A bag sealer's hood needs a floor that carries its feet and electrics. Points are (x,y) in mm: x from the middle, y back from the front plate's face. Heights z are from the bench.
- Underside at z 10.
- Hood, joined permanently: inner sides at x ±279. Its end lips reach in to x ±264 at front and rear, and their bends end at y 8 and 142.8.
- Front plate (back face y 4) and rear cover (front face y 146.8): M4 screws at x ±90, z 23.
- Four rubber feet, 26 across, M4 from below: (±266,22) (±266,130). Rocking on two, the 30 kg machine loads each with 147 N.
- Flat-based devices, M4 from above: relay (184,80) (252,80); terminal strip (68,70) (172,70).
- Circuit board on 4.2 mm standoffs: (-155±45,100±25).
- Earth screws, M4: (-229,130) (-85,130) (30,130) (160,130) (10,70).
- Cable anchors, M4: (-225,46) (-115,46) (-45,116) (35,116) (110,116) (210,116) (-100,20) (15,20) (130,20).
- 3,000 a year, dry rooms.

Nearly everything here is held by an M4 screw, so the thread decides the sheet. In 2 mm DC01 a plain tapped hole holds little. Drawn out to a collar, it has 3.5 mm of thread, and no nut has to be held under the machine.

The collars point away from whatever is screwed on. Those for the devices, earths and anchors go down, which leaves the floor flat under them, and end 8.5 mm above the bench. Those for the feet go up, so the rubber sits flat.

The sheet is punched and bent to a shallow pan with flanges 20 mm high. The side flanges lie against the hood for spot welding. Each foot's middle lies 11 mm from one, so its 147 N soon passes into the hood's wall. The front and rear flanges carry the threads at z 23. They end at x ±263.5, 0.5 mm short of the hood's lips, and the side flanges start 2 mm behind the hood's bends. The pan is powder coated, with the earth points masked.

The model, in FreeCAD:

```python
"""Sole plate. Here z = 0 is its underside, which stands 10 mm above the bench."""

import FreeCAD as App
import Part
from FreeCAD import Vector

M4 = 4
COLLAR_H = {3: 1.3, 4: 1.5}  # drawn from 2 mm sheet, a collar has more thread than a nut
HALF = 281
DEPTH = 148
SOLE_Z = 10
SHEET, SOLE_T, COVER_T, PLATE_T, LIP = 2, 2, 1.2, 4, 17
BACK = DEPTH - COVER_T
RIM_X = 270
RIM_LOW = 23
RIM_HIGH = 264
SOLE_LIP = 20
RIM_SCREWS = [(x, z) for z in (RIM_LOW, RIM_HIGH) for x in (-RIM_X, -90, 90, RIM_X)] + [(s * RIM_X, (RIM_LOW + RIM_HIGH) / 2) for s in (-1, 1)]
LOW_FEET = [(s * 266, y) for s in (-1, 1) for y in (22, 130)]
BOARD, RELAY, TERMINALS = (-155, 100), (218, 80), (120, 70)  # on the sole plate
BOARD_L = 100
BOARD_W = 60
BOARD_HOLES = [(a * (BOARD_L / 2 - 5), b * (BOARD_W / 2 - 5)) for a in (-1, 1) for b in (-1, 1)]
RELAY_HOLES = [(-34, 0), (34, 0)]
TERMINAL_HOLES = [(-52, 0), (52, 0)]
STANDOFF_D = 4.2
SOLE_EARTHS = [(-229, 130), (10, 70), (-85, 130), (30, 130), (160, 130)]  # for the inlet, the mechanism plate, the motor, the rear cover and the panel
SIGNAL_LANE, FRONT_LANE, REAR_LANE = 20, 46, 116
SOLE_ANCHORS = [(x, y) for y, screws in ((FRONT_LANE, (-225, -115)), (REAR_LANE, (-45, 35, 110, 210)), (SIGNAL_LANE, (-100, 15, 130))) for x in screws]


def around(centre, offsets):
    return [(centre[0] + a, centre[1] + b) for a, b in offsets]


SOLE_SCREWS = around(RELAY, RELAY_HOLES) + around(TERMINALS, TERMINAL_HOLES) + SOLE_EARTHS + SOLE_ANCHORS


def rounded_box(width, length, height, z, r):
    """A box centred on the z axis, with its two lower edges along y rounded."""
    box = Part.makeBox(width, length, height, Vector(-width / 2, -length / 2, z))
    edges = [e for e in box.Edges if abs(e.CenterOfMass.z - z) < 1e-6 and abs(e.CenterOfMass.x) > 1]
    return box.makeFillet(r, edges)


def fold(width, length, height, t):
    """A sheet folded to a channel along y; every bend has an inside radius of t."""
    return rounded_box(width, length, height, 0, 2 * t).cut(rounded_box(width - 2 * t, length, height, t, t))


def cylinders(places, d, height, way):
    return [Part.makeCylinder(d / 2, height, Vector(*p), way) for p in places]


def collars(sheet, places, d, t, way):
    """Tapped holes in a sheet, which are drawn out to collars on its far side."""
    height = t + COLLAR_H[d]
    sheet = sheet.fuse(cylinders(places, d + t, height, way)).removeSplitter()
    return sheet.cut(cylinders(places, d, height, way))


half, bend, rim = HALF - SHEET, 2 * SOLE_T, HALF - LIP - 0.5
width = BACK - PLATE_T
sides = fold(2 * half, width - 2 * (bend + 2), SOLE_LIP, SOLE_T)
front_and_back = fold(width, 2 * rim, SOLE_LIP, SOLE_T).rotated(Vector(0, 0, 0), Vector(0, 0, 1), 90)
part = sides.fuse(front_and_back).removeSplitter().translated(Vector(0, (PLATE_T + BACK) / 2, 0))

for y, way in ((PLATE_T, 1), (BACK, -1)):
    screws = [(x, y, z - SOLE_Z) for x, z in RIM_SCREWS if z == RIM_LOW and abs(x) < rim]
    part = collars(part, screws, M4, SOLE_T, Vector(0, way, 0))
part = collars(part, [(x, y, 0) for x, y in LOW_FEET], M4, SOLE_T, Vector(0, 0, 1))
part = collars(part, [(x, y, SOLE_T) for x, y in SOLE_SCREWS], M4, SOLE_T, Vector(0, 0, -1))
part = part.cut(cylinders([(x, y, 0) for x, y in around(BOARD, BOARD_HOLES)], STANDOFF_D, SOLE_T, Vector(0, 0, 1)))

result = part
Part.show(result)
```
